- Cylinder and mount of a valve's air drive; it must turn to any side. 300 a year.
- z = 0 is the underside of the socket it stands on; front is -y.
- Socket: flange 28.3 x 3.2 mm, then 21.95 mm to z = 15, with a ring groove of 18 mm floor at z = 8.3 to 11.3. Two 2.5 x 32 mm pins in the groove hold the housing against 1.25 kN; M3 screws secure pins and angle.
- Plunger: 11.92 mm, O-ring at z = 28 to 30, rises 2.5 mm. A 3 mm bar at z = 25.4 must hold it for service.
- Its flag, 6 mm wide, z = 17.7 to 23.3, points forward and must not turn.
- Piston: 71.8 mm, underside z = 34, seal groove up to z = 38.65.
- Lid: M76 x 1, seated at z = 51.5, pushed up with 4.75 kN at 12 bar. Its thread reaches down to z = 42.7; an O-ring lies in the 1.5 mm below the seat.
- Sensor bracket: plane y = -13.3, M2 screw at x = -15.9, z = 16.5, dowel 7.2 mm higher.
- M3 air connector.
- Other parts take 1.1 of the valve's 1.5 kg.

About 71 cm³ of metal is needed to join a wide cylinder to a narrow socket. In steel that is 0.56 kg, more than the 0.4 kg left; in 7075 it is 0.2 kg. The piece is turned from bar, then milled, drilled and anodised.

The 72 mm cylinder runs straight to z = 41.5. The piston's groove rises to 41.15, so its seal never reaches the lead-in above. The floor is at z = 33.5, 0.5 mm below the piston, so the piston doesn't land on it.

At 82 mm outside, 2.9 mm of wall remains at the lid's thread relief: 4750 N/721 mm² = 7 MPa.

The pins lie in two 2.6 mm holes, blind at the front, and their rear ends stand out for pulling. Each pin bears on both sides of the bore; the shorter side sees 312/(2.5 × 4.1) = 30 MPa.

A 6.2 mm slot guides the flag and ends at z = 27, above its highest point of 25.8. With a 3.1 mm hole behind, it also admits the service bar.

The model, in CadQuery:

```python
"""Housing."""

import math
import cadquery as cq

EDGE = 0.3  # broken edges
DRILL_POINT, JIG_POINT = 140, 118
FINE = 1  # pitch of the lid's thread
YOKE_Z, YOKE_D, YOKE_H, YOKE_FLAT, SLOT_W, SLOT_H = 67.5, 47, 29, 13.3, 6.2, 27
SOCKET_D = 22
FLANGE_T = 3.2
RECESS_D = 28.5
NOTCH_W = 11.5
GROOVE_Z, GROOVE_W = 8.3, 3
GROOVE_D = 18
KEY_D = 2.5
KEY_HOLE = 2.6
KEY_END = -8
SET_D = 3
CUP_D, CUP_H = 82, 22.5
CYLINDER_D, FLOOR_T, CYLINDER_H, LID_THREAD, LID_SEAT_D = 72, 4.5, 9, 76, 76.2
AIR_X = 33.4
AIR_D = 3
KEY_X, SET_Z = (GROOVE_D + KEY_HOLE) / 2, GROOVE_Z + GROOVE_W - KEY_HOLE / 2
SET_SCREWS = {180: KEY_X + KEY_D / 2, 90: GROOVE_D / 2, 0: KEY_X + KEY_D / 2}  # angle: tip; two hold the pins, one locks the swivel
HOUSING_H = YOKE_H + CUP_H
FLOOR = YOKE_H + FLOOR_T
PLUNGER_D = 12
TOMMY_D, TOMMY_Z = 3.1, 92.9  # a bar through slot, plunger and yoke holds the plunger while piston screw and lid are turned
LID_CORD_GROOVE = 1.5
BRACKET_X = -15.9
BRACKET_Z = 84
DOWEL_UP = 7.2
DOWEL_D = 2
DOWEL_IN = 4.5
DOWEL_PRESS = 0.02
BRACKET_SCREW = 2
BRACKET_TAP = 6
COARSE = {1.6: 0.35, 2: 0.4, 3: 0.5, 4: 0.7, 5: 0.8}  # thread pitches


def outline(*corners, bore=False):
    """(diameter, z) points of a turned outside or bore, from below; a third number chamfers that corner."""
    face = 2 if bore else -2
    path = [(corners[0][0] + face, corners[0][1]), *corners, (corners[-1][0] + face, corners[-1][1])]
    points = []
    for before, (d, z, *size), after in zip(path, corners, path[2:]):
        for other in (before, after) if size else ():
            share = size[0] / math.hypot((other[0] - d) / 2, other[1] - z)
            points.append((d + (other[0] - d) * share, z + (other[1] - z) * share))
        points += [] if size else [(d, z)]
    return points


def turned(points, place="XZ"):
    """The solid between an outline and its axis, the y axis of the place."""
    half = dict.fromkeys([(0, points[0][1]), *[(d / 2, z) for d, z in points], (0, points[-1][1])])
    return cq.Workplane(place).polyline(list(half)).close().revolve(360, (0, 0, 0), (0, 1, 0))


def band(d0, d1, z, width):
    """A groove or ring."""
    return (
        cq.Workplane("XZ")
        .moveTo(min(d0, d1) / 2, z)
        .rect(abs(d1 - d0) / 2, width, centered=False)
        .revolve(360, (0, 0, 0), (0, 1, 0))
    )


def point(d, angle=DRILL_POINT):
    """The height of a drill's point."""
    return d / 2 / math.tan(math.radians(angle / 2))


def drilled(d, depth, angle=DRILL_POINT):
    """The outline of a drilled hole that runs from z = 0 along +z."""
    return [(d, 0), (d, depth), (0, depth + point(d, angle))]


def tapped(d, length, depth, angle=DRILL_POINT):
    """The same for a blind thread."""
    core = d - COARSE[d]
    return [(d, 0), (d, length), (core, length), (core, depth), (0, depth + point(core, angle))]


YOKE_OUT = outline((YOKE_D, 0, EDGE), (YOKE_D, YOKE_H), (CUP_D, YOKE_H, 0.5), (CUP_D, HOUSING_H, 0.2))
YOKE_IN = outline((RECESS_D, 0, 0.2), (RECESS_D, FLANGE_T), (SOCKET_D, FLANGE_T, 0.5), (SOCKET_D, SLOT_H), (PLUNGER_D, SLOT_H, 0.7), (PLUNGER_D, FLOOR), bore=True)
CUP_STEP, CUP_THREAD = FLOOR + CYLINDER_H, HOUSING_H - LID_CORD_GROOVE
CUP_IN = outline((CYLINDER_D, FLOOR), (CYLINDER_D, CUP_STEP - 1), (CYLINDER_D + 1.2, CUP_STEP), (LID_THREAD, CUP_STEP), (LID_THREAD, CUP_THREAD),
                 (LID_SEAT_D, CUP_THREAD), (LID_SEAT_D, HOUSING_H, EDGE), bore=True)
CUP_GROOVE = (LID_THREAD, LID_SEAT_D, CUP_STEP, 1.5 * FINE)


housing = turned(YOKE_OUT).cut(turned(YOKE_IN + CUP_IN)).cut(band(*CUP_GROOVE))

flat = cq.Workplane("XY", origin=(0, -YOKE_FLAT, 0))
housing = (
    housing
    .cut(flat.center(0, -YOKE_D / 2).box(YOKE_D, YOKE_D, YOKE_H, centered=(True, True, False)))  # the flat
    .cut(cq.Workplane("XY", origin=(0, -YOKE_FLAT, 0)).box(SLOT_W, YOKE_FLAT, SLOT_H, centered=(True, True, False)))  # the flag's slot
    .cut(cq.Workplane("XY", origin=(0, -YOKE_FLAT, 0)).box(NOTCH_W, YOKE_FLAT, FLANGE_T, centered=(True, True, False)))
)

# set screw holes, countersunk at the yoke's outside
set_hole = [(SET_D, 0), (SET_D, YOKE_D / 2 - EDGE), (SET_D + 4 * EDGE, YOKE_D / 2 + EDGE)]
for angle in SET_SCREWS:
    a = math.radians(angle)
    housing = housing.cut(turned(set_hole, cq.Plane((0, 0, SET_Z), (math.sin(a), -math.cos(a), 0), (0, 0, 1))))

housing = housing.cut(cq.Workplane("XZ", origin=(0, 0, TOMMY_Z - YOKE_Z)).circle(TOMMY_D / 2).extrude(-YOKE_D))
housing = housing.cut(cq.Workplane("XY", origin=(AIR_X, 0, YOKE_H)).circle(AIR_D / 2).extrude(FLOOR_T))

screw, dowel = (cq.Plane((BRACKET_X, -YOKE_FLAT, BRACKET_Z - YOKE_Z + up), (1, 0, 0), (0, 0, 1)) for up in (0, DOWEL_UP))
keys = [cq.Plane((side * KEY_X, YOKE_D / 2, SET_Z), (-1, 0, 0), (0, 0, 1)) for side in (-1, 1)]
for place, hole in ((screw, tapped(BRACKET_SCREW, BRACKET_TAP, BRACKET_TAP + 1.5, JIG_POINT)), (dowel, drilled(DOWEL_D - DOWEL_PRESS, DOWEL_IN + 1, JIG_POINT)),
                    *((key, drilled(KEY_HOLE, YOKE_D / 2 - KEY_END, JIG_POINT)) for key in keys)):
    housing = housing.cut(turned(hole, place))

result = housing
```
